Inside each fork of a pallet truck, a pair of arms swings the load wheels down by 56° to raise the fork's tip. Measured from their pivot with the fork down, a push rod's pin is 16 mm toward the heel and 32 above; the wheels' pin is 140 toward the tip and 11 above. Both pins are 20 mm thick and must stay fixed in the arms, each by an M5 screw into its groove. The pivot runs in a 30 mm tube that joins the pair, 97 mm apart inside. Per arm the rod pushes toward the tip with up to 13 kN, and the wheels press up with 3 kN. The fork's top plate is 54.6 mm above the pivot. Yearly need: 400.

The wheels' force turns the arm about its pivot with 3 kN x 140 mm = 420 N m. If lever and arm were separate plates on the tube, its welds would carry that moment. So each arm is a bell crank in one piece, laser cut from 12.7 mm S355, and the welds are spared the moment. They still carry the pivot's force, √(13² + 3²) = 13.3 kN per arm, since the tube has 0.3 mm of play in its hole. A 4 mm fillet all round the tube has a throat of 2.8 mm x 94 mm = 263 mm², which puts 51 MPa on it.

Three round bosses are joined by tangents: 20.5 mm radius at the tube, 19 at the wheels' pin and 15 at the rod's. The last passes 3.9 mm under the fork's top plate at its highest. That leaves a 5 mm wall round the rod's pin, so its screw hole is placed with care. Relative to the arm, the push turns from 0 to 56° during the swing; the hole enters at 210°, on the far side.

The pin bores are reamed in line with the second arm's after welding.

The model, in build123d:

```python
"""Carrier arm. A bell crank in one piece, from the rod's pin round the hub to the tandem's. The rod's eye passes 6 from the hub, clear of its 4 mm fillet."""

import math
from build123d import *

PLATE_13 = 12.7
LEAD_IN = 0.5
CARRIER_PIN, LEVER_PIN, TANDEM_PIN = Vector(1260, 29), Vector(1244, 61), Vector(1400, 40)  # lever and eye swing 3.9 under the fork's top
PIN = 20
HUB_HOLE = 30.3
CARRIER_BOSS = 20.5
LEVER_BOSS = 15
TANDEM_BOSS = 19
SET_SCREW_ANGLES = {"crank": -90, "lever": 210, "tandem": 0}  # the lever's lies where its eye is least strained over the lift


def facing(point, way, x_dir=None):
    """A place whose z points the given way."""
    return Location(Plane(point, x_dir=x_dir or ((0, 1, 0) if abs(way[0]) > 0.9 else (1, 0, 0)), z_dir=way))


def on_x(x, y=0, z=0, way=1):
    return facing((x, y, z), (way, 0, 0))


def lever_outline(*bosses):
    """Round bosses (centre, radius), listed anticlockwise and joined by tangents."""
    centres, radii = [Vector(c) for c, _ in bosses], [r for _, r in bosses]
    out = []
    for k, (a, r) in enumerate(zip(centres, radii)):
        span = centres[(k + 1) % len(bosses)] - a
        out.append(span.normalized().rotate(Axis.Z, -math.degrees(math.acos((r - radii[(k + 1) % len(bosses)]) / span.length))))
    with BuildSketch() as outline:
        with BuildLine():
            for k, (a, r) in enumerate(zip(centres, radii)):
                TangentArc(a + out[k - 1] * r, a + out[k] * r, tangent=out[k - 1].rotate(Axis.Z, 90))
                Line(a + out[k] * r, centres[(k + 1) % len(bosses)] + out[k] * radii[(k + 1) % len(bosses)])
        make_face()
    return outline.sketch


def half_section(*points):
    """Half of a round piece's section, as (radius, z)."""
    with BuildSketch(Plane.XZ) as half:
        Polygon(*points, align=None)
    return half.sketch


def reamed(size, thickness):
    """The room of an H7 bore through a plate, with a lead-in at both ends."""
    r, c = size / 2, LEAD_IN
    with BuildPart() as room:
        revolve(half_section((0, 0), (r + c, 0), (r, c), (r, thickness - c), (r + c, thickness), (0, thickness)), Axis.Z)
    return room.part


def clevis_seat(boss):
    """The room of a plain pin's bore, and of the tapped hole along +x for its set screw."""
    with BuildPart() as room:
        add(reamed(PIN, PLATE_13))
        with Locations(on_x(0, 0, PLATE_13 / 2)):
            Cylinder(5 / 2, boss, align=UP)
    return room.part


UP = (Align.CENTER, Align.CENTER, Align.MIN)

tip, lever = TANDEM_PIN - CARRIER_PIN, LEVER_PIN - CARRIER_PIN
with BuildPart() as arm:
    extrude(lever_outline(((0, 0), CARRIER_BOSS), (tip, TANDEM_BOSS), (lever, LEVER_BOSS)), PLATE_13, dir=(0, 0, 1))
    Hole(HUB_HOLE / 2)
    for name, pin, boss in (("tandem", tip, TANDEM_BOSS), ("lever", lever, LEVER_BOSS + 2)):  # the lever's set screw enters by the straight flank
        with Locations(Pos(pin) * Rot(0, 0, SET_SCREW_ANGLES[name])):
            add(clevis_seat(boss), mode=Mode.SUBTRACT)

result = arm.part
```
